This part joins a classroom robot's wrist to the two servos of its gripper. Datum: centre of the wrist bar's top face; Z toward the fingertips, X along the bar, Y across it.

- Bar 40 mm wide; two M4 screws come up through it at x = ±14.2, y = 0.
- Servo cases 40 x 20 x 38, upright. Shafts at x = ±14.2, z = 50, 10 below the case tops; left one faces -Y, right one +Y.
- Flange undersides 7.2 from the middle plane and 27 from the case bottoms; 4.2 holes on 48 x 10, centred on the cases.
- Behind each servo, on its shaft line, hold a fixed sleeve (4 outside, 2.7 bore) from 25.6 to 30.6 off the middle plane. A finger turns on it.
- The other servo's 20.5 mm horn turns beside each sleeve.
- Two flat leads, 4.5 x 1.5, pass between part and bar.
- Load: 0.5 kg, 67 above the shafts, sideways.
- A stalled servo turns 7.8 W (6 V, 1.3 A) into heat. The robot's program limits how far and how long the fingers squeeze.
- Indoors; 30 a year, no moulds.

Thirty a year without moulds points to printing, and PLA is stiff enough indoors. It softens near 60 °C, though, and a servo left stalled would heat it that far, so the part relies on the program's limit on squeezing. The part is an I on a channel, printed standing up. The web is 28.4 - 20 = 8.4 mm wide, so web and bay floor locate each case. The bays are 41 mm high, with the spare millimetre at the roof, which prints rough over supports.

The sideways load bends the web at the bay floor: 4.9 N x 97 mm over 169 mm³ is 2.8 MPa, counted solid. That is low even across the layers.

An arm from the web carries each 4.2 mm ear round behind its servo. It stays on its own half, clear of the other horn. A 1.2 mm boss meets the sleeve, with a 2.1 mm pilot for a thread-forming screw.

The channel is 40.6 mm wide. Its 3 mm saddle bears on the bar and has a dovetail groove for each lead. Two stepped seats for M4 heat-set inserts run through it into the roof.

The part in build123d (millimetres):

```python
"""Frame. The origin is level with the channel's feet, 12 mm below the brief's datum: the bar's top face is at z = 12 here."""

from math import acos, atan2, degrees, hypot
from build123d import *

AXIS_X, AXIS_Z = 14.2, 62
CASE_L = 40
CASE_W = 20
CASE_X = -10  # middle of the case from the output shaft
FLANGE_H = 27
MOUNT_L = 48
MOUNT_W = 10
CORE_D = 1.5  # one core of the flat lead
LEAD_W = 3 * CORE_D
FORMING_PILOT_D = 2.1
SLEEVE_BORE = 2.7
SLEEVE_L = 5
END_PLAY = 0.9  # each side of the finger where it turns on the sleeve; servo, horn, frame, finger and sleeve together stray by 0.8 at worst
PILOT_D, PILOT_DEPTH = 2.4, 11
INSERT_L = 6
INSERT_KNURL_D = 5.5
INSERT_MELT = 0.5  # the seat is so much under the knurl
INSERT_SEAT_D = INSERT_KNURL_D - INSERT_MELT
RELIEF_D, RELIEF_DEPTH = 4.2, 9  # takes the melt and the screw's tip; its step stops the insert flush
LEAD_IN = 0.4
DRILL_POINT = 0.3  # of the diameter, at 118 degrees
BASE_L, BASE_W, BASE_H = 58.5, 51, 20
CHANNEL_W, CHANNEL_H, CHANNEL_R = 40.6, 15, 1  # slips over a wrist bar 40 wide
SADDLE_L, SADDLE_T = 42, 3  # the bar bears on this pad under the roof, and the leads pass above the bar
SADDLE_Z = CHANNEL_H - SADDLE_T
GROOVE_Y, GROOVE_W, GROOVE_MOUTH = (9, -9), 5.6, 4  # a dovetail for each lead
NIB_D, NIB_GAP = 2, LEAD_W - 0.2  # two nibs in each groove grip the lead against a tug
BAND_L, BAND_T = 19.5, 0.8
UPRIGHT_W, UPRIGHT_T, UPRIGHT_TOP, ROOT_R = 46, 14.4, 80.5, 1
SERVO_PLAY = 0.4  # behind the servo
BAY_PLAY = 1  # over the servo: the bay's roof is printed on supports, and hangs low and rough
WEB_W = 2 * AXIS_X - CASE_W  # web and bay floor locate the servo's shaft on the pivot's axis
BAY_FLOOR = AXIS_Z + CASE_X - CASE_L / 2
BAY_H = CASE_L + BAY_PLAY  # takes a standard servo, 40 x 20
BAY_Z = BAY_FLOOR + BAY_H / 2
BAY_LEAD_IN = 1
SERVO_Y = FLANGE_H - UPRIGHT_T / 2  # the servo's bottom from the middle plane
EAR_T, EAR_R, EAR_BOSS_D = 4.2, 7, 8
EAR_Y, EAR_TOP = SERVO_Y + SERVO_PLAY, 72.4
FINGER_W = 59.4
EAR_BOSS_Y = FINGER_W / 2 + END_PLAY - SLEEVE_L
ON_BASE = (Align.CENTER, Align.CENTER, Align.MIN)
UNDER_TOP = (Align.CENTER, Align.CENTER, Align.MAX)
HALF_TURN = Rot(0, 0, 180)
SIDES = (Location(), HALF_TURN)
MOUNTS = [(CASE_X + a * MOUNT_L / 2, b * MOUNT_W / 2) for a in (1, -1) for b in (1, -1)]
SERVO_PLACES = [side * Plane((-AXIS_X, SERVO_Y, AXIS_Z), (0, 0, 1), (0, -1, 0)).location for side in SIDES]
FLANGE_PILOTS = [servo * Pos(x, y, FLANGE_H) for servo in SERVO_PLACES for x, y in MOUNTS]
PIVOT_HOLES = [servo * Pos(0, 0, SERVO_Y - EAR_BOSS_Y) * Rot(180, 0, 0) for servo in SERVO_PLACES]
INSERT_HOLES = [side * Pos(-AXIS_X, 0, SADDLE_Z) * Rot(180, 0, 0) for side in SIDES]


def polar(radius, angle):
    return Vector(radius, 0).rotate(Axis.Z, angle)


with BuildPart() as frame:
    # Channel that straddles the wrist
    with BuildSketch(Plane.YZ) as section:
        Rectangle(BASE_W, BASE_H, align=(Align.CENTER, Align.MIN))
        Rectangle(CHANNEL_W, CHANNEL_H, align=(Align.CENTER, Align.MIN), mode=Mode.SUBTRACT)
        feet, roof, deck = section.vertices().group_by(Axis.Y)
        fillet(roof + deck, CHANNEL_R)
        chamfer(section.vertices().group_by(Axis.Y)[0].sort_by(Axis.X)[1:3], 2 * LEAD_IN)
    extrude(amount=BASE_L / 2, both=True)
    chamfer([edge for face in frame.faces().filter_by(Axis.X) for edge in face.edges()], LEAD_IN)
    # Saddle for the wrist bar. Each lead is tucked into a groove, which the bar then closes
    with BuildSketch(Plane.YZ):
        with Locations((0, SADDLE_Z)):
            Rectangle(CHANNEL_W, SADDLE_T, align=(Align.CENTER, Align.MIN))
        with Locations(*[(y, 0) for y in GROOVE_Y]):
            Polygon((-GROOVE_MOUTH / 2, SADDLE_Z), (GROOVE_MOUTH / 2, SADDLE_Z), (GROOVE_W / 2, CHANNEL_H), (-GROOVE_W / 2, CHANNEL_H),
                    align=None, mode=Mode.SUBTRACT)
    extrude(amount=SADDLE_L / 2, both=True)
    with Locations(*[(0, y + way * (NIB_GAP + NIB_D) / 2, SADDLE_Z) for y in GROOVE_Y for way in (1, -1)]):
        Cylinder(NIB_D / 2, SADDLE_T, align=ON_BASE)
    # A low band down the middle of each wall
    with BuildSketch(Plane.YZ):
        wall = BASE_W / 2
        Polygon((wall, 0), (wall + BAND_T, 0), (wall + BAND_T, BASE_H - CHANNEL_R - BAND_T), (wall, BASE_H - CHANNEL_R), align=None)
        mirror(about=Plane.YZ)
    extrude(amount=BAND_L / 2, both=True)
    # Upright: an I with a servo bay open to each side
    with BuildSketch(Plane.XZ) as upright:
        with Locations((0, BASE_H)):
            Rectangle(UPRIGHT_W, UPRIGHT_TOP - BASE_H, align=(Align.CENTER, Align.MIN))
        with Locations(*[(way * (WEB_W + UPRIGHT_W) / 2, BAY_Z) for way in (1, -1)]):
            Rectangle(UPRIGHT_W, BAY_H, mode=Mode.SUBTRACT)
        chamfer([v for v in upright.vertices() if abs(v.X) > WEB_W and abs(v.Y - BAY_Z) < BAY_H / 2 + 1], BAY_LEAD_IN)
    extrude(amount=UPRIGHT_T / 2, both=True)
    chamfer(frame.faces().sort_by(Axis.Z)[-1].edges(), LEAD_IN)
    deck = frame.faces().filter_by(Axis.Z).filter_by_position(Axis.Z, BASE_H - 0.1, BASE_H + 0.1)[0]
    fillet(deck.inner_wires()[0].edges(), ROOT_R)
    # An arm beside each servo carries the pivot ear round behind its bottom cover
    for side in SIDES:
        behind = Plane(side * Plane((-AXIS_X, 0, AXIS_Z), (1, 0, 0), (0, 1, 0)).location)
        top = AXIS_Z - EAR_TOP
        with BuildSketch(behind.offset(UPRIGHT_T / 2)):
            with Locations((AXIS_X, top)):
                Rectangle(WEB_W / 2, EAR_R - top, align=(Align.MAX, Align.MIN))
        extrude(amount=EAR_Y - UPRIGHT_T / 2)
        with BuildSketch(behind.offset(EAR_Y)):
            root = (AXIS_X - WEB_W / 2, top)
            touch = polar(EAR_R, degrees(atan2(top, root[0]) - acos(EAR_R / hypot(*root))))
            Polygon((0, EAR_R), touch, root, (AXIS_X, top), (AXIS_X, EAR_R), align=None)
            Circle(EAR_R)
        extrude(amount=EAR_T)
        with BuildSketch(behind.offset(EAR_Y)):
            Circle(EAR_BOSS_D / 2)
        extrude(amount=EAR_BOSS_Y - EAR_Y)
    bosses = frame.edges().filter_by(GeomType.CIRCLE).filter_by(lambda edge: abs(abs(edge.arc_center.Y) - EAR_BOSS_Y) < 0.01)
    chamfer(bosses, LEAD_IN)
    # Pilots for the flange and pivot screws, and stepped seats for the wrist inserts
    with Locations(*FLANGE_PILOTS):
        CounterSinkHole(PILOT_D / 2, PILOT_D / 2 + LEAD_IN, PILOT_DEPTH, 90)
    with Locations(*PIVOT_HOLES):
        CounterSinkHole(FORMING_PILOT_D / 2, SLEEVE_BORE / 2, EAR_BOSS_Y - SERVO_Y, 90)
    with Locations(*INSERT_HOLES):
        CounterSinkHole(INSERT_SEAT_D / 2, INSERT_SEAT_D / 2 + LEAD_IN, INSERT_L, 90)
        Hole(RELIEF_D / 2, RELIEF_DEPTH)
        with Locations((0, 0, -RELIEF_DEPTH)):
            Cone(0, RELIEF_D / 2, DRILL_POINT * RELIEF_D, align=UNDER_TOP, mode=Mode.SUBTRACT)

result = frame.part
```
